This link joins shoulder and elbow of a welding robot, alone on one side. Datum: shoulder axis, X forward, Z toward the elbow; depth counts from the shoulder gearbox's output face toward the turret.

- Shoulder output: Ø110 pilot, eight M10 on Ø82, one Ø8 dowel on that circle. Its case, Ø132, turns past at depth 8, and the case's screw heads at depth 10, out to Ø163.
- Elbow output at Z 560, depth 6: Ø94 pilot, eight M8 on Ø68, one Ø8 dowel.
- Ø20 stop pegs at (0, 108) and (-53, 468), reaching depth 32.
- With its axis at zero, a Ø5 pin goes through this link into the turret at (0, -91), and another into the elbow at (36, 497). On each gearbox's axis this link has an M10x1 grease port.
- A Ø30 cable conduit runs from end to end, sheltered from spatter in the middle, where a hand must reach an earth screw.

Peak torque is 1,029 N·m at the shoulder and 612 at the elbow. The shoulder motor lifts this part, so keep it light. The mill travels 640 mm; a gantry machine takes longer work. 1,500 a year.

A light, stiff link with a cable inside is best hollow, so I sand-cast it in A356 round one core and age it to T6. Walls are 7 mm and the arm is 64 mm deep. At 735 mm long it goes on the gantry machine.

Bending runs in the flanks. If they alone carry the peak, 150 mm apart, each takes 1,029 / 0.15 = 6.9 kN on 7 × 50 mm, or 20 MPa. The broad faces can therefore be opened: two long windows for the conduit outside, and a hand hole inside for the earth screw.

The gearboxes bolt to solid webs, 18 mm thick at the shoulder and 24 at the elbow. The pilots locate. Each dowel stands in a slot that points at its pilot, so it only clocks. A Ø172 recess gives the case's screw heads 4 mm of clearance, and the case itself 2 mm.

Solid Ø44 columns cross the hollow at the stop pegs, which sit 35 mm deep. The upper window cuts 9 mm into the side of the upper column, but only from 13 mm beyond the peg's end.

The model, in build123d:

```python
"""Upper arm. The shoulder gearbox's output face lies at Y -88 and the turret toward +Y, so depth is Y + 88."""

import math
from functools import cache
from typing import NamedTuple
from build123d import *

UPPER_ARM = 560
DRAFT, STOCK, LEAD_IN = 1.2, 3, 0.5
SEAT_PLAY = 0.03
SLOT_PLAY = 1  # along the slot of a dowel that only clocks
PITCH = {3: 0.5, 4: 0.7, 5: 0.8, 6: 1, 8: 1.25, 10: 1.5, 12: 1.75, 16: 2}
CLEARANCE = {3: 3.4, 4: 4.5, 5: 5.5, 6: 6.6, 8: 9, 10: 11, 12: 13.5, 16: 18}


class Cycloid(NamedTuple):
    """A cycloidal reducer with its own angular-contact pair. Lengths count from its output face."""

    ratio: float
    flange: float
    case: float
    output: float
    bore: float
    flange_from: float
    flange_to: float
    length: float
    case_screws: tuple  # thread, count, bolt circle
    output_screws: tuple
    o_ring: tuple  # bore and cord; both rings lie inside their bolt circles
    case_o_ring: tuple
    torque: tuple  # N m, lasting and while speeding up
    grams: tuple  # case, output, input


J2_REDUCER = Cycloid(121, 166, 132, 110, 30, 18, 38, 63, (8, 12, 150), (10, 8, 82), (50, 2), (134, 1.5), (412, 1029), (2700, 3700, 280))
J3_REDUCER = Cycloid(121, 133, 111, 94, 30, 18, 36, 60, (5, 12, 122), (8, 8, 68), (42, 2), (113, 1), (245, 612), (1500, 2300, 240))
OUTPUT_DOWEL = (8, 20)
GREASE_THREAD = 10
GREASE_PITCH = 1
STOP_PEG = 20
PEG_DEPTH = 35
ZERO_PIN = 5
EARTH_THREAD = 6
EARTH_BOSS = 16
TURRET_SIDE = -50
J2_OUTPUT_Y = TURRET_SIDE - J2_REDUCER.flange_to
J2_STOP_RADIUS = 108
J2_ZERO_RADIUS = 91
ARM_INNER, ARM_CREASE, ARM_OUTER, ARM_WALL = -76, -100, -140, 7
ARM_LOW_END, ARM_HIGH_END, ARM_FRONT_BOW, ARM_BACK_BOW, ARM_FLANK = 100, 75, 1000, 1300, 14  # radii; flank angle
ARM_WEB = -106
ARM_PLATE_AT = (-52, 288)
ARM_PLATE_SIZE = (104, 124)
CONDUIT_X, CONDUIT_WINDOWS, CONDUIT_CLIPS, CLIP_REACH = -34, (192, 398), (112, 476), 25
J2_CAP, J3_CAP = 164, 118
J3_STOP_AT = (-53, 468)
J3_ZERO_AT = (36, -63)
ARM_EARTH_AT, ARM_EARTH_Y = (-72, ARM_PLATE_AT[1]), -121  # behind the access plate
J3_OUTPUT_Y = -82


def spot(side, level, a=0, b=0):
    """The point at level along an axis; a and b are the other two coordinates in X, Y, Z order."""
    return Vector(*{"X": (level, a, b), "Y": (a, level, b), "Z": (a, b, level)}[side[-1]])


def sign(side):
    return -1 if side[0] == "-" else 1


def facing(side, level, a=0, b=0):
    """The plane through that point which looks toward side."""
    return Plane(spot(side, level, a, b), x_dir=(0, 1, 0) if side[-1] == "X" else (1, 0, 0), z_dir=spot(side, sign(side)))


def ring(d, count, start=0, at=(0, 0)):
    turns = [math.radians(start + 360 * k / count) for k in range(count)]
    return [(at[0] + d / 2 * math.cos(t), at[1] + d / 2 * math.sin(t)) for t in turns]


def bolts(pattern, start=0, at=(0, 0)):
    return ring(pattern[2], pattern[1], start, at)


def box(a0, a1, b0, b1, r=0):
    return [(a0, b0, r), (a1, b0, r), (a1, b1, r), (a0, b1, r)]


def square(size, r=0, at=(0, 0)):
    return box(at[0] - size / 2, at[0] + size / 2, at[1] - size / 2, at[1] + size / 2, r)


def spans(corners):
    """A closed outline through corners (a, b, radius) as lines (start, end) and arcs (start, middle, end, centre)."""
    points, bends = [complex(c[0], c[1]) for c in corners], []
    for k, p in enumerate(points):
        r = corners[k][2] if len(corners[k]) > 2 else 0
        back, on = ((q - p) / abs(q - p) for q in (points[k - 1], points[(k + 1) % len(points)]))
        if not r:
            bends.append((p,))
            continue
        half, inward = math.acos((back * on.conjugate()).real) / 2, (back + on) / abs(back + on)
        centre = p + inward * r / math.sin(half)
        bends.append((p + back * r / math.tan(half), centre - inward * r, p + on * r / math.tan(half), centre))
    out = []
    for bend, following in zip(bends, bends[1:] + bends[:1]):
        end = bend[2] if len(bend) > 1 else bend[0]
        out += [bend] * (len(bend) > 1) + [(end, following[0])] * (abs(following[0] - end) > 1e-6)
    return out


def outline(axis, level, corners):
    place = lambda p: spot(axis, level, p.real, p.imag)
    edges = [Edge.make_line(*map(place, s)) if len(s) == 2 else Edge.make_three_point_arc(*map(place, s[:3])) for s in spans(corners)]
    return Face(Wire(edges))


def disc(axis, level, d, at=(0, 0)):
    return Face(Wire.make_circle(d / 2, facing(axis, level, *at)))


def prism(axis, corners, start, end):
    return Solid.extrude(outline(axis, start, corners), spot(axis, end - start))


def rod(axis, d, start, end, at=(0, 0), d_end=None):
    plane = facing("+-"[end < start] + axis[-1], start, *at)
    return Solid.make_cone(d / 2, d_end / 2, abs(end - start), plane) if d_end else Solid.make_cylinder(d / 2, abs(end - start), plane)


def tapered(face, travel, angle=DRAFT, edge=0):
    """A face drawn out along travel with draft, its far edges rounded."""
    solid = Solid.extrude_taper(face if face.normal_at().dot(travel) > 0 else -face, travel, angle)
    return solid.fillet(edge, solid.faces().sort_by(Axis((0, 0, 0), travel))[-1].edges()) if edge else solid


def drafted(axis, shape, start, end, edge=0, parting=0):
    """A cast body from start to end along the pull, which narrows away from the parting. shape: corners, or (diameter, centre)."""
    widest = min(max(parting, start), end)
    face = disc(axis, widest, *shape) if isinstance(shape, tuple) else outline(axis, widest, shape)
    edges = edge if isinstance(edge, tuple) else (edge, edge)
    first, *other = [tapered(face, spot(axis, level - widest), DRAFT, r) for level, r in zip((start, end), edges) if level != widest]
    return first.fuse(*other) if other else first


class Flat(NamedTuple):
    """A face that nothing stands above."""

    name: str
    side: str
    floor: float
    stock: float = STOCK + 1.5

    def solids(self):
        return [prism(self.side, square(2000), self.floor, self.floor + 30 * sign(self.side))]


class LeadIn(NamedTuple):
    """The chamfer at the mouth of a fit."""

    name: str
    side: str
    at: tuple
    d: float
    mouth: float

    def solids(self):
        up = sign(self.side)
        return [rod(self.side, self.d - 0.2, self.mouth - up * (LEAD_IN + 0.1), self.mouth + up * 0.1, self.at, self.d + 2 * LEAD_IN + 0.2)]


class Seat(NamedTuple):
    """A round recess or bore. cored: the hole that is there before; island: a spigot that stays; mouth: the level of a fit's lead-in; fine: bored like a fit, without one."""

    name: str
    side: str
    at: tuple
    d: float
    top: float
    floor: float
    cored: float = 0
    mouth: float | None = None
    island: float = 0
    fine: bool = False

    @property
    def lead_in(self):
        return LeadIn(self.name, self.side, self.at, self.d, self.mouth)

    def solids(self):
        room = rod(self.side, self.d, self.floor, self.top, self.at)
        if self.island:
            return [room - rod(self.side, self.island, self.floor, self.top, self.at)]
        return [room] if self.mouth is None else [room, *self.lead_in.solids()]


class Holes(NamedTuple):
    """kind: drill, ream, flat (a counterbore), tap (blind, floor is the thread's end) or tap through."""

    name: str
    side: str
    spots: list
    d: float
    top: float
    floor: float
    kind: str = "drill"
    fine: float = 0

    @property
    def pitch(self):
        return self.fine or PITCH[self.d]

    @property
    def tap_drill(self):
        return round((self.d - self.pitch) * 10 + 0.01) / 10

    @property
    def drilled(self):
        return self.floor - sign(self.side) * 2 * self.pitch

    def solids(self):
        holes = [rod(self.side, self.d, self.floor, self.top, at) for at in self.spots]
        return holes + [rod(self.side, self.tap_drill, self.drilled, self.floor, at) for at in self.spots if self.kind == "tap"]


class Pocket(NamedTuple):
    name: str
    side: str
    corners: list
    top: float
    floor: float
    cutter: float

    def solids(self):
        return [prism(self.side, self.corners, self.floor, self.top)]


def machine(features):
    """Takes the features out of the part that is being built."""
    for feature in features:
        for kind in range(0, len(solids := feature.solids()), step := len(feature.spots) if isinstance(feature, Holes) else 1):
            add(solids[kind : kind + step], mode=Mode.SUBTRACT)


def dowel_spot(reducer, at=(0, 0)):
    """Clocks a reducer's output, on its bolt circle."""
    return (at[0] + reducer.output_screws[2] / 2, at[1])


def dowel_slot(name, side, at, d, top, floor, toward=(0, 0)):
    """A dowel that only clocks stands in a slot, which points toward the pilot or the dowel that locates."""
    middle, half, reach = complex(*at), (d + SEAT_PLAY) / 2, (d + SLOT_PLAY) / 2
    along = (complex(*toward) - middle) / math.dist(at, toward)
    corners = [middle + along * complex(a, b) for a, b, _ in box(-reach, reach, -half, half)]
    return Pocket(name, side, [(p.real, p.imag, half) for p in corners], top, floor, math.ceil(0.75 * d))


def output_slot(name, side, reducer, face, at=(0, 0)):
    return dowel_slot(name, side, dowel_spot(reducer, at), OUTPUT_DOWEL[0], face, face - sign(side) * (OUTPUT_DOWEL[1] / 2 + 1), at)


J3_AT = (0, UPPER_ARM)
J2_OUTPUT_SPOTS = bolts(J2_REDUCER.output_screws, 22.5)
J3_OUTPUT_SPOTS = bolts(J3_REDUCER.output_screws, 22.5, J3_AT)
ARM_PLATE_SCREWS = [(ARM_PLATE_AT[0] + x * (ARM_PLATE_SIZE[0] / 2 - 7), ARM_PLATE_AT[1] + z * (ARM_PLATE_SIZE[1] / 2 - 7)) for x in (-1, 1) for z in (-1, 1)]
J2_CAP_SCREWS, J3_CAP_SCREWS = ring(J2_CAP - 12, 4, 45), ring(J3_CAP - 12, 4, 45, J3_AT)
CLIP_SCREWS = [(CONDUIT_X + CLIP_REACH, z) for z in CONDUIT_CLIPS]
PEG_SPOTS = [J3_STOP_AT, (0, J2_STOP_RADIUS)]
ARM_ZERO_SPOTS = [(0, -J2_ZERO_RADIUS), (J3_ZERO_AT[0], UPPER_ARM + J3_ZERO_AT[1])]
PORT_SINK = 5  # the grease ports lie in cast dimples
ARM_PORTS = Holes("grease ports", "+Y", [(0, 0), J3_AT], GREASE_THREAD, J2_OUTPUT_Y - PORT_SINK, ARM_WEB + PORT_SINK, "tap through", GREASE_PITCH)
ARM_CUTS = [
    Seat("recess for the heads of the J2 screws", "+Y", (0, 0), J2_REDUCER.flange + 6, ARM_INNER + 1, ARM_INNER - 6),
    Seat("pilot of the J2 reducer", "+Y", (0, 0), J2_REDUCER.output, ARM_INNER - 6, J2_OUTPUT_Y, mouth=ARM_INNER - 6),
    Holes("J2 screw holes", "+Y", J2_OUTPUT_SPOTS, CLEARANCE[10], J2_OUTPUT_Y, ARM_WEB - 4),
    Seat("face at J3", "+Y", J3_AT, 120, ARM_INNER + 1, ARM_INNER - 1),
    Seat("pilot of the J3 reducer", "+Y", J3_AT, J3_REDUCER.output, ARM_INNER - 1, J3_OUTPUT_Y, mouth=ARM_INNER - 1),
    Holes("J3 screw holes", "+Y", J3_OUTPUT_SPOTS, CLEARANCE[8], J3_OUTPUT_Y, ARM_WEB - 4),
    output_slot("J2 dowel slot", "+Y", J2_REDUCER, J2_OUTPUT_Y),
    output_slot("J3 dowel slot", "+Y", J3_REDUCER, J3_OUTPUT_Y, J3_AT),
    *[Seat("seat of a stop peg", "+Y", at, STOP_PEG, ARM_INNER, ARM_INNER - PEG_DEPTH - 0.5, mouth=ARM_INNER) for at in PEG_SPOTS],
    Holes("zero pin holes", "+Y", ARM_ZERO_SPOTS, ZERO_PIN, ARM_INNER, ARM_CREASE - 2, "ream"),
    Holes("threads of the access plate", "+Y", ARM_PLATE_SCREWS, 4, ARM_INNER, ARM_INNER - ARM_WALL - 1, "tap through"),
    Holes("earth seat", "+Y", [ARM_EARTH_AT], EARTH_BOSS + 4, ARM_EARTH_Y + 4, ARM_EARTH_Y, "flat"),
    Holes("earth thread", "+Y", [ARM_EARTH_AT], EARTH_THREAD, ARM_EARTH_Y, ARM_EARTH_Y - 12.5, "tap"),
    Flat("outer face", "-Y", ARM_OUTER, 2.5),
    Seat("seat of the J2 screws", "-Y", (0, 0), 104, ARM_WEB - 4, ARM_WEB),
    Seat("seat of the J3 screws", "-Y", J3_AT, 88, ARM_WEB - 4, ARM_WEB),
    Holes("cap threads", "-Y", J2_CAP_SCREWS + J3_CAP_SCREWS, 4, ARM_OUTER, ARM_OUTER + 9, "tap"),
    Pocket("way of the J2 zero pin", "-Y", box(-6, 6, -ARM_LOW_END - 8, 6 - J2_ZERO_RADIUS, 5.4), ARM_OUTER, ARM_CREASE, 10),
    Holes("way of the J3 zero pin", "-Y", ARM_ZERO_SPOTS[1:], 8, ARM_OUTER, ARM_CREASE, "flat"),
    Holes("threads of the harness clips", "-Y", CLIP_SCREWS, 6, ARM_OUTER, ARM_OUTER + 12, "tap"),
]


def arm_outline(y, inset=0):
    """Two end circles, joined by a hollow arc in front and a full one behind."""
    low, high, top = ARM_LOW_END - inset, ARM_HIGH_END - inset, complex(0, UPPER_ARM)
    edges, ends = [], []
    for bow in (ARM_FRONT_BOW + inset, -(ARM_BACK_BOW - inset)):
        a, b = abs(bow + low), abs(bow + high)
        z = (a * a - b * b + UPPER_ARM**2) / (2 * UPPER_ARM)
        centre = complex(math.sqrt(a * a - z * z), z)
        start, end = (centre + (p - centre) / abs(p - centre) * abs(bow) for p in (0, top))
        edges.append((start, centre - abs(bow), end))
        ends.append((start, end))
    edges += [(ends[0][0], -1j * low, ends[1][0]), (ends[0][1], top + 1j * high, ends[1][1])]
    return Face(Wire([Edge.make_three_point_arc(*(Vector(p.real, y, p.imag) for p in e)) for e in edges]))


@cache
def arm_skin():
    outer = ARM_OUTER - 2
    with BuildPart() as arm:
        add(tapered(arm_outline(ARM_CREASE), Vector(0, ARM_INNER - ARM_CREASE, 0), 1.5, 4))
        add(tapered(arm_outline(ARM_CREASE), Vector(0, outer - ARM_CREASE, 0), ARM_FLANK, 6))
        for z in (190, 385):  # pads for labels
            add(tapered(outline("Y", ARM_INNER - 1, box(-70, -10, z - 22, z + 22, 4)), Vector(0, 2, 0), 20))
        for d, at in ((J2_CAP - 24, (0, 0)), (J3_CAP - 22, J3_AT)):
            add(tapered(disc("Y", outer, d, at), Vector(0, ARM_WEB - STOCK - outer, 0), 3, 4), mode=Mode.SUBTRACT)
            add([rod("Y", 18, ARM_PORTS.top, ARM_INNER, at, 22), rod("Y", 18, ARM_PORTS.floor, ARM_WEB - STOCK - 1, at, 21)], mode=Mode.SUBTRACT)
    return arm.part


@cache
def arm_cores():
    inner, outer = ARM_INNER - ARM_WALL, ARM_OUTER + ARM_WALL
    with BuildPart() as room:
        add(tapered(arm_outline(ARM_CREASE, ARM_WALL), Vector(0, inner - ARM_CREASE, 0), 1.5, 4))
        add(tapered(arm_outline(ARM_CREASE, ARM_WALL), Vector(0, outer - ARM_CREASE, 0), ARM_FLANK, 4))
        add([rod("Y", J2_REDUCER.flange + 16, -150, -70), rod("Y", 128, -150, -70, J3_AT)], mode=Mode.SUBTRACT)
        add(prism("Y", box(-130, 130, 70, UPPER_ARM - 30), -150, -70), mode=Mode.INTERSECT)
        add([rod("Y", 20, -145, ARM_OUTER + 17, at, 16) for at in CLIP_SCREWS], mode=Mode.SUBTRACT)
        add([rod("Y", 44, ARM_INNER, ARM_OUTER, at) for at in PEG_SPOTS], mode=Mode.SUBTRACT)
        add(rod("Y", EARTH_BOSS, ARM_EARTH_Y + 2, ARM_OUTER, ARM_EARTH_AT, EARTH_BOSS + 3), mode=Mode.SUBTRACT)
        (x, z), (width, height) = ARM_PLATE_AT, ARM_PLATE_SIZE
        add(drafted("Y", box(x - width / 2 + 13, x + width / 2 - 13, z - height / 2 + 13, z + height / 2 - 13, 10), -95, -56, parting=ARM_CREASE))
        for z in CONDUIT_WINDOWS:
            add(drafted("Y", box(CONDUIT_X - 22, CONDUIT_X + 22, z - 62, z + 62, 21), -162, -124, parting=ARM_CREASE))
    return (room.part,)


with BuildPart() as arm:
    add(arm_skin())
    add(arm_cores()[0], mode=Mode.SUBTRACT)
    machine([*ARM_CUTS, ARM_PORTS])

result = arm.part
```
